This part is the upper member of a control panel's frame, 130 mm deep. Moulded corner pieces, 42 mm square, stand 432 mm apart at its ends and hold it by tongues 116 mm deep. Front and back are closed by 2 mm sheets that must lie flush; each is fastened by M4 at 186 mm to either side of the middle, 7 mm inside the sheet's edge. The front sheet brings its own studs, the back one is screwed on from outside.

The whole panel, about 12 kg, hangs from a swivel at the middle of this member. The swivel has an 88 mm flange, a 44 mm cable bore and four M6 threads on a 66 mm circle. An operator may push the panel with 200 N, 0.2 m below. Forty panels are built a year.

Both sheets need a recessed ledge along the whole frame, so the shape belongs in the section. I use an aluminium extrusion in 6063-T6 and saw this length to 432 mm; the profile needs one die for the whole frame.

It is a channel: a 6 mm back and two arms 116 mm apart, which grip the tongues of the corner pieces. Each arm ends in a ledge 14 mm wide, set back 2 mm so that the sheets lie flush. Two 4.5 mm holes in the front ledge pass the studs, and two M4 threads in the rear ledge take the screws.

In the middle a 44 mm hole lets the cables in, with four 6.6 mm holes round it. The push makes 200 x 0.2 = 40 N m. The screws stand 46.7 mm apart, so each of the pulled pair takes about 460 N with its share of the weight, which M6 and the 6 mm back bear.

The model, in build123d:

```python
"""Pendant top. A length of the frame's extrusion along y, its outside at x = 0; ledges carry the two panels."""

import math
from typing import NamedTuple
from build123d import *

X, Y, Z, ORIGIN = Vector(1, 0, 0), Vector(0, 1, 0), Vector(0, 0, 1), Vector(0, 0, 0)
HERE, FLIP, SIDES, CUT = Location(), Rot(0, 180, 0), (-1, 1), Mode.SUBTRACT
SHEET = 2
DROP = 602
PENDANT_W, PENDANT_H, PENDANT_D, PENDANT_RIM = 516, 400, 130, 42
PITCH = {3: 0.5, 4: 0.7, 5: 0.8, 6: 1, 8: 1.25, 10: 1.5, 12: 1.75, 16: 2}
CLEAR = {3: 3.4, 4: 4.5, 5: 5.5, 6: 6.6, 8: 9, 10: 11, 12: 13.5, 16: 17.5}
CAP = {3: (5.5, 2.5), 4: (7, 3), 5: (8.5, 4), 6: (10, 5), 8: (13, 6), 10: (16, 8), 12: (18, 10), 16: (24, 14)}


def both(half, middle=0):
    return middle - half, middle + half


def middle(span):
    return (span[0] + span[1]) / 2


def along(at, way):
    return Plane(origin=at, z_dir=way).location


def circle_of(d, count, z=0, start=0):
    turns = [math.radians(start + 360 * k / count) for k in range(count)]
    return [(d / 2 * math.cos(t), d / 2 * math.sin(t), z) for t in turns]


def grid(xs, ys, zs):
    return [(x, y, z) for x in xs for y in ys for z in zs]


def outline(*corners):
    """A polygon; a third number rounds that corner."""
    with BuildSketch() as sketch:
        Polygon(*[c[:2] for c in corners], align=None)
        for c in corners:
            if len(c) > 2:
                fillet(sketch.vertices().sort_by_distance((c[0], c[1], 0))[0], c[2])
    return sketch.sketch


def prism(sketch, axis, span, mode=Mode.ADD, frame=HERE):
    """Extrudes a sketch in (y, z), (x, z) or (x, y) along the third axis, over the span."""
    plane, way = {"x": (Plane.YZ, X), "y": (Plane.XZ, Y), "z": (Plane.XY, Z)}[axis]
    start = frame * Pos(way * min(span)) * plane.location
    extrude(sketch.moved(start), amount=max(span) - min(span), dir=(frame * Pos(way)).position - frame.position, mode=mode)


def block(x, y, z, mode=Mode.ADD, frame=HERE):
    with Locations(frame * Pos(middle(x), middle(y), middle(z))):
        Box(*(max(span) - min(span) for span in (x, y, z)), mode=mode)


def rounds(d, points, way, length, mode=Mode.ADD, frame=HERE):
    with Locations(*[frame * along(p, way) * Pos(0, 0, length / 2) for p in points]):
        Cylinder(d / 2, length, mode=mode)


def drill(d, points, way, depth, frame=HERE):
    rounds(d, points, way, depth, CUT, frame)


class Screws(NamedTuple):
    """A pattern of screws: where their heads bear, the way they point, and the thickness that they clamp."""
    standard: str
    d: int
    length: float
    grip: float
    way: Vector
    at: list

    def places(self, *frames):
        return [frame * along(p, -self.way) for frame in frames or [HERE] for p in self.at]

    def nuts(self, *frames):
        return [p * Pos(0, 0, -self.grip) * FLIP for p in self.places(*frames)]

    def threads(self, *frames):
        ends = [[tuple((p * Pos(0, 0, -z)).position) for z in (self.grip, self.length + 2)] for p in self.places(*frames)]
        return [{"male": False, "d": self.d, "pitch": PITCH[self.d], "from": a, "to": b} for a, b in ends]


def clearance(screws, *frames, sink=0):
    """Clearance holes for a pattern, with the heads sunk by sink."""
    with Locations(*screws.places(*frames)):
        Cylinder(CLEAR[screws.d] / 2, screws.grip, align=(Align.CENTER, Align.CENTER, Align.MAX), mode=CUT)
        if screws.standard == "ISO10642":
            with Locations((0, 0, sink)):
                Cone(screws.d / 2, 1.12 * screws.d + sink, 0.62 * screws.d + sink, align=(Align.CENTER, Align.CENTER, Align.MAX), mode=CUT)
        elif sink:
            Cylinder(CAP[screws.d][0] / 2 + 1, sink, align=(Align.CENTER, Align.CENTER, Align.MIN), mode=CUT)


SWIVEL_SCREWS = Screws("ISO4762", 6, 16, 6, Z, circle_of(66, 4, -DROP - 6, 45))
PENDANT_WALL, PENDANT_LEDGE = 6, 14
INNER_W, INNER_H = PENDANT_W / 2 - PENDANT_RIM, PENDANT_H / 2 - PENDANT_RIM
PENDANT_SCREWS = Screws("ISO7380", 4, 8, SHEET, -Z, grid(both(INNER_W - 30), both(INNER_H - 7), [SHEET]))
PENDANT_STUDS = PENDANT_SCREWS._replace(length=10, grip=PENDANT_WALL + 1 - SHEET, at=[(x, y, 0) for x, y, _ in PENDANT_SCREWS.at])  # behind the front panel
SIDE_RAIL_SCREWS, SIDE_RAIL_STUDS = (row._replace(at=grid(both(INNER_W - 7), [0], [row.at[0][2]])) for row in (PENDANT_SCREWS, PENDANT_STUDS))  # both panels tie the side rails
HANDLE_SCREWS = Screws("ISO4762", 6, 16, PENDANT_WALL, X, grid([-PENDANT_WALL], both(113), [15]))
half = INNER_W
screws = SWIVEL_SCREWS

deep, rim, t = PENDANT_D / 2, PENDANT_RIM, PENDANT_WALL
corners = [(0, deep, 8), (-rim, deep), (-rim, deep - SHEET), (-rim - PENDANT_LEDGE, deep - SHEET), (-rim - PENDANT_LEDGE, deep - t - 1), (-t, deep - t - 1, 3)]
with BuildPart() as part:
    prism(outline(*corners, *[(c[0], -c[1], *c[2:]) for c in reversed(corners)]), "y", both(half))
    if half == INNER_H:
        for y in both(half):
            block((-rim - PENDANT_LEDGE, -rim), both(PENDANT_LEDGE, y), both(deep), CUT)
        clearance(HANDLE_SCREWS)
        holes = [(x - PENDANT_W / 2, y) for x, y, _ in SIDE_RAIL_SCREWS.at if x > 0]
    else:
        holes = [(y - PENDANT_H / 2, x) for x, y, _ in PENDANT_SCREWS.at if y > 0]
    for side, d in zip(SIDES, (PENDANT_SCREWS.d, CLEAR[PENDANT_STUDS.d])):
        drill(d, [(*hole, side * deep) for hole in holes], -Z * side, deep)
    if screws:
        drill(44, [ORIGIN], -X, t)
        clearance(screws, Rot(0, 90, 0) * Pos(0, 0, DROP))

result = part.part
```
